- Carries a robot's wrist, the wrist's two motors and the tool hose.
- Datum: x along the roll axis, y to the left.
- Root at x = 284: spindle with a 64 mm spigot, 4 mm long, and eight M8 screws on an 82 mm circle, reaching 18 mm in. Grease stands round these screws.
- Wrist axis: crosswise at x = 835. Bearing outer ring 100 mm, from y = -72 to -85. The wrist turns ±180° to the left of y = -63. About the roll axis it is 124 mm round out to 80 mm from the wrist axis, then 100 mm round out to 100 mm.
- A gear case bolts on at y = -84.8, a hose stay at x = 642, y = -30.
- A cover closes the motors in from x = 498 to 730, on a 1 mm gasket, with five M5 screws.
- Motors: 60 mm square, 140 mm long, front faces at x = 700, axes at y/z = -88/27 and -91/-34. They must come out to the right.
- A 27 mm hose and an 11 mm bundle enter through the root. The hose leaves halfway. The bundle goes on to the motors through a rubber grommet at x = 508, in a slot 12 x 36 mm and 50 mm deep that is open to the right.
- Bending at the root: at most 1,250 N m.
- 1,500 a year.

The wrist needs free room to swing, so it is carried from one side. The forearm starts as a round tube and shifts to the right until, from about x = 690, it lies wholly beyond y = -41. Such a shape is cast: A356 round a core, then milled.

The root is 120 mm round with a bore of about 100 mm behind the end wall, which gives 1,250,000 / 87,800 = 14 MPa. The end wall is 30 mm thick and the tap holes end about 25 mm deep, so no grease leaks through them.

The motor bay opens to the right and stays 3 mm clear of the motors. A cast bulkhead keeps it apart from the hose's way out.

At the wrist the cheek is 20 mm thick. A haunch carries it past the end of the motor bay, and the joint face slopes by 4° so that no step notches this neck. The neck is the weak place: I estimate 35 MPa, and 52 at the screw holes, still to be tested.

CAD program (CadQuery, mm):

```python
"""Forearm."""

import math
import cadquery as cq

FRONT = (1, 0, 0)
FAR = (0, 1, 0)
NEAR = (0, -1, 0)


def polar(radius, angle, centre=(0, 0)):
    return centre[0] + radius * math.cos(math.radians(angle)), centre[1] + radius * math.sin(math.radians(angle))


def circle(diameter, angles, centre=(0, 0), first=0):
    """Points on a bolt circle: so many, evenly spaced from the first angle, or at the angles listed."""
    angles = [first + k * 360 / angles for k in range(angles)] if isinstance(angles, int) else angles
    return [polar(diameter / 2, angle, centre) for angle in angles]


def corners(u0, u1, v0, v1, *radius):
    return [(u0, v0, *radius), (u1, v0, *radius), (u1, v1, *radius), (u0, v1, *radius)]


def on_x(x, points):
    return [(x, y, z) for y, z in points]


def on_y(y, points):
    return [(x, y, z) for x, z in points]


def ray(start, end, angle, centre=(0, 0)):
    return [polar(radius, angle, centre) for radius in (start, end)]


TAP_DRILL = {3: 2.5, 4: 3.3, 5: 4.2, 6: 5.0, 8: 6.8, 10: 8.5, 12: 10.2, 16: 14.0}
LEAD_IN = 0.5
DRAFT = 1.2
NIP = 0.2  # the gap that stays open beside a clamped bearing ring, so that the screws press the ring itself
MARK_W, MARK_DEPTH = 3, 2
FOREARM = 835
WRIST_BEARING = (70, 100, 13)
WRIST_SEAL = (80, 90, 5)
PASSAGE = 50


def moved(points, by):
    return [(p[0] + by[0], p[1] + by[1], *p[2:]) for p in points]


FOREARM_X = 284
SPINDLE_SCREWS = circle(82, 8, first=22.5)
FOREARM_ROWS = [(280, -60, 60, -60, 60, 2), (310, -61, 60, -62, 59, 2.1), (400, -80, 52, -74, 52, 2.6), (470, -99, 36, -79, 52, 3.2), (535, -121, 2, -81, 57, 4), (580, -135, -25, -82, 67, 4.6),
                (630, -143, -38, -83, 78, 5), (690, -145, -41, -83, 88, 5), (780, -145, -42, -80, 91, 5), (835, -145, -42, -79, 90, 5), (868, -143, -42, -71, 83, 5), (893, -135, -42, -54, 68, 5),
                (909, -121, -42, -30, 44, 5), (915, -110, -42, -8, 14, 5)]
ROOT_T = 30  # the end wall, in which the taps of the spindle screws stay blind
FOREARM_TUNNEL = [(FOREARM_X + ROOT_T, -50, 50, -51, 49, 2.1), (400, -72, 44, -66, 44, 2.6), (470, -88, 27, -70, 43, 3.2), (520, -91, 1, -66, 42, 3.6), (565, -91, -28, -60, 42, 4)]
J5_RACE = (72, 72 + WRIST_BEARING[2])
CHEEK_INNER, CASE_Y, FLOOR_Y, BAY_Y = -65, NIP - J5_RACE[1], -70, -55
CASE_X = 732
RIM_SLOPE = 4  # the cover's face runs down into the gear case's, so that no step notches the neck


def rim_y(x):
    return CASE_Y - (CASE_X - x) * math.tan(math.radians(RIM_SLOPE))


def on_rim(points):
    return [(x, rim_y(x), z) for x, z in points]


JOINT_FACES = [(400, rim_y(400)), (CASE_X, CASE_Y), (960, CASE_Y), (960, -160), (400, -160)]
WRIST_AT = (FOREARM, 0)
HAUNCH_Y = -53  # a haunch carries the cheek past the end of the motors' room
SCOOP = [(723, 0), (725, HAUNCH_Y, 10), (741, HAUNCH_Y, 10), (753, CHEEK_INNER, 12), (960, CHEEK_INNER), (960, 0)]
HOSE_MOUTH = [(486, -9, 7), (512, -18), (512, 18), (486, 9, 7)]
TUB, MOTOR_BAY = ([(535, -62, 10), (580, -67.5, 40), (x, -67.5, 4), (x, 60.5, 4), (584, 60.5, 40), (550, 52, 20), (535, 40, 10)] for x in (735.5, 713.5))
BULKHEAD = [(494, -99), (494, -42, 8), (575, -42), (575, BAY_Y), (518, BAY_Y, 4), (518, -99)]  # walls the motors off from the tool hose's way
GROMMET_AT = (508, -76, 0)
GROMMET = (12, 50, 36)
CABLE_WINDOW = 22

# stepped bores: at, way, steps of (diameter, depth from the face), largest first
FOREARM_PILOT = ((FOREARM_X, 0, 0), FRONT, ((64, 5), (54, ROOT_T + 2)))
J5_SEAT = ((FOREARM, CASE_Y, 0), FAR, ((WRIST_BEARING[1], WRIST_BEARING[2] - NIP), (WRIST_SEAL[1], 22)))

# holes: points, way, diameter, depth, thread
FOREARM_TAPS = (on_x(FOREARM_X, SPINDLE_SCREWS), FRONT, 8, 24, 20)
RIM_SCREWS = [(526, -20), (636, -74), (636, 68), (682, -74), (682, 70)]
RIM_TAPS = (on_rim(RIM_SCREWS), FAR, 5, 15, 11)
CASE_SCREWS, CASE_DOWELS = [(742, -64), (742, 70), *circle(142, (-112, -35, 35, 112), WRIST_AT)], [(766, -66), (848, 74)]
CASE_TAPS = (on_y(CASE_Y, CASE_SCREWS), FAR, 5, 14, 11)
CASE_PINS = (on_y(CASE_Y, CASE_DOWELS), FAR, 5, 9, 0)  # reamed
J5_MARK_ANGLE = 67.5

# zero notches in the joints' faces: ends, way; at zero a gauge blade slips into a notch and its mate across the joint
ROOT_MARK, CHEEK_MARK = (on_x(FOREARM_X, ray(55, 63, 180)), FRONT), (on_y(CHEEK_INNER - 1.5, ray(58, 92, J5_MARK_ANGLE, WRIST_AT)), NEAR)
STAY_X, STAY_Y = 642, -30
STAY_PAD = corners(STAY_X - 24, STAY_X + 24, -22, 58)
STAY_TAPS = (on_y(STAY_Y, [(STAY_X, 2), (STAY_X, 34)]), NEAR, 6, 16, 12)
J5_RETAINER_SCREWS = circle(110, 8, first=22.5)
J5_RETAINER_TAPS = (on_y(CASE_Y, moved(J5_RETAINER_SCREWS, WRIST_AT)), FAR, 4, 13, 10)


def side(y):
    """Workplane (x, z) at y; it faces the near side."""
    return cq.Workplane("XZ", origin=(0, y, 0))


def across(x):
    return cq.Workplane("YZ", origin=(x, 0, 0))


def at(point, way, turn=0):
    """The place whose z runs from point along way."""
    plane = cq.Plane(point, (0, 1, 0) if way[0] else (1, 0, 0), way)
    return cq.Location(plane) * cq.Location((0, 0, 0), (0, 0, 1), turn)


def outline(points):
    """A closed sketch through (u, v) corners; a third number rounds that corner."""
    flat = [p[:2] for p in points]
    if sum(a[0] * b[1] - a[1] * b[0] for a, b in zip(flat, flat[1:] + flat[:1])) < 0:
        flat.reverse()
    sketch = cq.Sketch().polygon([*flat, flat[0]])
    for u, v, radius in (p for p in points if len(p) > 2):
        sketch = sketch.reset().vertices(cq.selectors.NearestToPointSelector((u, v, 0))).fillet(radius)
    return sketch.reset()


def slab(points, half):
    """An outline in (x, y), extruded to both sides of the middle."""
    return cq.Workplane("XY", origin=(0, 0, -half)).placeSketch(outline(points)).extrude(2 * half)


def turned(profile):
    """Revolves an outline (radius, height) about z."""
    return cq.Workplane("XZ").polyline(profile).close().revolve(360, (0, 0, 0), (0, 1, 0)).val()


def bore(*seats):
    """Cutters of stepped bores, with a lead-in at each step."""
    cutters = []
    for point, way, steps in seats:
        profile, depth = [(0, -1), (steps[0][0] / 2 + LEAD_IN, -1)], 0
        for diameter, floor in steps:
            profile += [(diameter / 2 + LEAD_IN, depth), (diameter / 2, depth + LEAD_IN), (diameter / 2, floor)]
            depth = floor
        cutters.append(turned([*profile, (0, depth)]).moved(at(point, way, 7)))
    return cq.Workplane().newObject(cutters)


def drill(*patterns):
    """Cutters of patterns of reamed or tapped holes."""
    cutters = []
    for points, way, diameter, depth, thread in patterns:
        radius = diameter / 2
        core = TAP_DRILL[diameter] / 2 if 0 < thread < depth else radius
        profile = [(0, -1), (radius, -1)]
        if core < radius:
            profile += [(radius, thread), (core, thread)]
        cutter = turned([*profile, (core, depth), (0, depth + core * math.tan(math.radians(20)))])
        cutters += [cutter.moved(at(point, way, 7)) for point in points]
    return cq.Workplane().newObject(cutters)


def notch(mark):
    (start, end), way = mark
    run = cq.Vector(*end) - cq.Vector(*start)
    return (
        cq.Workplane(cq.Plane(start, run, way))
        .workplane(offset=-MARK_DEPTH)
        .center(run.Length / 2, 0)
        .slot2D(run.Length + MARK_W, MARK_W)
        .extrude(2 * MARK_DEPTH)
    )


def section(x, y0, y1, z0, z1, fullness, mid, slope):
    """A link's outline at x, widest at height mid. Fullness: 2 an ellipse, 6 nearly square, above and below mid. Both halves lean in by slope."""
    y, half, edges = (y0 + y1) / 2, (y1 - y0) / 2, []
    for high, power in zip((z1 - mid, z0 - mid), fullness):
        lean = min(slope * abs(high), 0.6 * half)
        turns = [k * math.pi / 400 for k in range(401)]
        rise = [abs(math.sin(t)) ** (2 / power) if 0 < k < 400 else 0 for k, t in enumerate(turns)]
        fine = [cq.Vector(x, y + (half - lean * r) * math.copysign(abs(math.cos(t)) ** (2 / power), math.cos(t)), mid + high * r) for t, r in zip(turns, rise)]
        run = [0]
        for a, b in zip(fine, fine[1:]):
            run.append(run[-1] + (b - a).Length)
        points = [fine[0]]
        for k in range(1, 16):
            s = run[-1] * k / 16
            i = sum(r <= s for r in run) - 1
            points.append(fine[i] + (fine[i + 1] - fine[i]) * ((s - run[i]) / (run[i + 1] - run[i])))
        points.append(fine[-1])
        ways = [cq.Vector(0, -lean, way * high).normalized() * (run[-1] / 16) for way in (1, -1)]
        edges.append(cq.Edge.makeSpline(points, tangents=ways, parameters=list(range(17)), scale=False))
    return cq.Wire.assembleEdges(edges)


def even(rows):
    """Rows at even steps, on curves that pass through the given ones and never overshoot them."""
    flat = [(*r[:5], r[5], r[5]) for r in rows]
    steps = [math.hypot(b[0] - a[0], max(abs(v - u) for u, v in zip(a[1:5], b[1:5]))) for a, b in zip(flat, flat[1:])]
    rates = [[(v - u) / h for u, v in zip(a, b)] for a, b, h in zip(flat, flat[1:], steps)]
    slopes = [rates[0], *([2 * p * q / (p + q) if p * q > 0 else 0 for p, q in zip(a, b)] for a, b in zip(rates, rates[1:])), rates[-1]]
    out, count = [], min(max(round(sum(steps) / 18), 12), 36)
    for i in range(count):
        s, k = i * sum(steps) / (count - 1), 0
        while k < len(steps) - 1 and s > steps[k]:
            s, k = s - steps[k], k + 1
        t, h = s / steps[k], steps[k]
        r = [(1 + 2 * t) * (1 - t) ** 2 * a + t * (1 - t) ** 2 * h * p + t * t * (3 - 2 * t) * b + t * t * (t - 1) * h * q for a, b, p, q in zip(flat[k], flat[k + 1], slopes[k], slopes[k + 1])]
        out.append((*r[:5], (r[5], r[6])))
    return out


def lofted(rows, mid, draft):
    """A smooth solid along x through rows (x, y0, y1, z0, z1, fullness)."""
    return cq.Workplane(obj=cq.Solid.makeLoft([section(*row, mid, math.tan(math.radians(draft))) for row in even(rows)]))


def scoop(half):
    """The wrist's room beside the cheek; the draft widens it to both sides."""
    middle = outline(SCOOP).faces().val().outerWire()
    wide = middle.offset2D(half * math.tan(math.radians(DRAFT)), "intersection")[0]
    low, high = (wide.moved(cq.Location((0, 0, z))) for z in (-half, half))
    return cq.Workplane(obj=cq.Solid.makeLoft([low, middle, high], True))


def forearm_casting():
    casting = lofted(FOREARM_ROWS, 0, 1.5).cut(scoop(100))
    post = outline(corners(STAY_X - 18, STAY_X + 18, -52, STAY_Y + 3, 4))
    for height in (52, -16):
        casting = casting.union(cq.Workplane("XY").placeSketch(post).extrude(height, taper=DRAFT))
    return casting


def forearm_room():
    return (
        lofted(FOREARM_TUNNEL, -4, 1.5)
        .cut(slab(BULKHEAD, 90))
        .union(across(GROMMET_AT[0] - 20).center(*GROMMET_AT[1:]).circle(CABLE_WINDOW / 2).extrude(40))
        .union(side(FLOOR_Y).placeSketch(outline(TUB)).extrude(40))
        .union(side(BAY_Y).placeSketch(outline(MOTOR_BAY)).extrude(35))
        .union(across(440).circle(PASSAGE / 2).extrude(175))  # the tool hose's way out
        .union(side(40).placeSketch(outline(HOSE_MOUTH)).extrude(26))
    )


def grommet_seat():
    thickness, height, width = GROMMET
    return side(GROMMET_AT[1] + height / 2).center(*GROMMET_AT[::2]).slot2D(width, thickness, 90).extrude(height)


forearm = (
    forearm_casting()
    .cut(slab(JOINT_FACES, 115))
    .cut(across(FOREARM_X).rect(200, 200).extrude(-20))
    .cut(forearm_room())
    .cut(grommet_seat())
    .cut(side(STAY_Y).placeSketch(outline(STAY_PAD)).extrude(-10))
    .cut(bore(FOREARM_PILOT, J5_SEAT))
    .cut(notch(ROOT_MARK))
    .cut(notch(CHEEK_MARK))
    .cut(drill(FOREARM_TAPS, RIM_TAPS, CASE_TAPS, CASE_PINS, J5_RETAINER_TAPS, STAY_TAPS), clean=False)
)

result = forearm
```
